At the rear of a warehouse vehicle, controls and charging contacts sit in a recess behind the skirt. This part is the recess's floor and its upper and lower sides.

Seen from behind: x from the middle, heights above the ground, depth outward from the panel's front face.
- Skirt opening: x = ±128, heights 56 to 113. The skirt's inner face is an arc of 534 mm radius, 26 mm out at the middle.
- A steel wall behind it has M4 threads at x = ±119, heights 66 and 103, and is open between x = ±111.
- Stop button: (0, 78), standard 22.3 mm hole, panel up to 5 mm.
- Two push buttons: (±97, 88), 16 mm thread.
- Two insulated contact blocks: (±48.5, 79), M3 screws 17.5 mm either side. Live terminals at their centres reach 11.5 mm from the axis.
- A fist on the stop button: 200 N.
- 200 a year.

One sheet can do all of this. I laser-cut 1.52 mm DC01 with every hole in the flat, fold two flanges and powder-coat it.

The flanges point outward and form the top and bottom of the recess. Their inner faces are 57 mm apart, in line with the skirt's opening. Their free edges are cut to an arc of 533.6 mm radius, so they follow the skirt closely: 25.6 mm deep in the middle and 7.5 mm at the ends. They also stiffen the sheet where the wall behind is open, and are deepest at the stop button, where the 200 N comes.

The panel is 276 mm wide, 10 mm past the opening each side, so no gap shows from straight behind. The recess's two ends stay open, though: the skirt's inner face is still 8 mm out from the panel's edge, and from more than about 45° to the side that slit shows. A strip of 12 mm soft foam, 10 mm wide, stuck on each end of the panel closes it.

The live terminals get 28 mm holes, which keep them 2.5 mm from the sheet at their furthest point. The buttons have 22.3 and 16.2 mm holes, and four 4.5 mm holes take the screws to the wall.

CAD program (OpenSCAD, mm):

```openscad
/* Button panel. It is drawn facing +z: y is the height above the ground, and z = 0 is the front face. */

$fn = 96;
EPS = 0.1;

SKIRT_T = 1.9;
PANEL_T = 1.52;
CLEAR_3 = 3.4;  // ISO 273 medium
CLEAR_4 = 4.5;
HALF_L = 450;
END_R = 540;
END_C = HALF_L - END_R;
TOP_Z = 241;
SKIRT_IN = 4;
STOP_HOLE = 22.3;
RECESS_Z = [56, 113];
PANEL_Y = -418;
PANEL_X = 138;
PANEL_SCREWS = [for (z = [103, 66], sx = [1, -1]) [sx * 119, z]];
KEY_X = 97;
KEY_Z = 88;
KEY_HOLE = 16.2;
CONTACT_X = 48.5;
CONTACT_Z = 79;
BLOCK_SCREWS = 17.5;
TERMINAL_HOLE = 28;
REAR_STOP_Z = 78;

PANEL_ARCH = END_R - SKIRT_IN - SKIRT_T - 0.5;
FLANGE = 40;  // before the arch trims it

module drilled(points, d) {
    for (p = points)
        translate([p[0], p[1], -PANEL_T - EPS])
            cylinder(d = d, h = PANEL_T + 2 * EPS);
}

module rounded(from, to, r) {
    offset(r = r) offset(delta = -r)
        translate(from) square(to - from);
}

// The section of the bent sheet: x is the height above the ground, y is the depth.
module section() {
    difference() {
        rounded([RECESS_Z[0] - PANEL_T, -PANEL_T], [RECESS_Z[1] + PANEL_T, FLANGE], 2 * PANEL_T);
        rounded([RECESS_Z[0], 0], [RECESS_Z[1], FLANGE + 10], PANEL_T);
    }
}

module panel() {
    difference() {
        intersection() {
            rotate([90, 0, 90])
                linear_extrude(2 * PANEL_X, center = true) section();
            translate([0, 0, END_C + PANEL_Y])
                rotate([90, 0, 0])
                    cylinder(r = PANEL_ARCH, h = 2 * TOP_Z, center = true, $fn = 1200);  // the flanges follow the skirt
        }
        drilled(PANEL_SCREWS, CLEAR_4);
        drilled([[0, REAR_STOP_Z]], STOP_HOLE);
        for (side = [1, -1]) {
            drilled([[side * KEY_X, KEY_Z]], KEY_HOLE);
            drilled([[side * CONTACT_X, CONTACT_Z]], TERMINAL_HOLE);
            drilled([for (x = [-BLOCK_SCREWS, BLOCK_SCREWS]) [side * CONTACT_X + x, CONTACT_Z]], CLEAR_3);
        }
    }
}

panel();
```
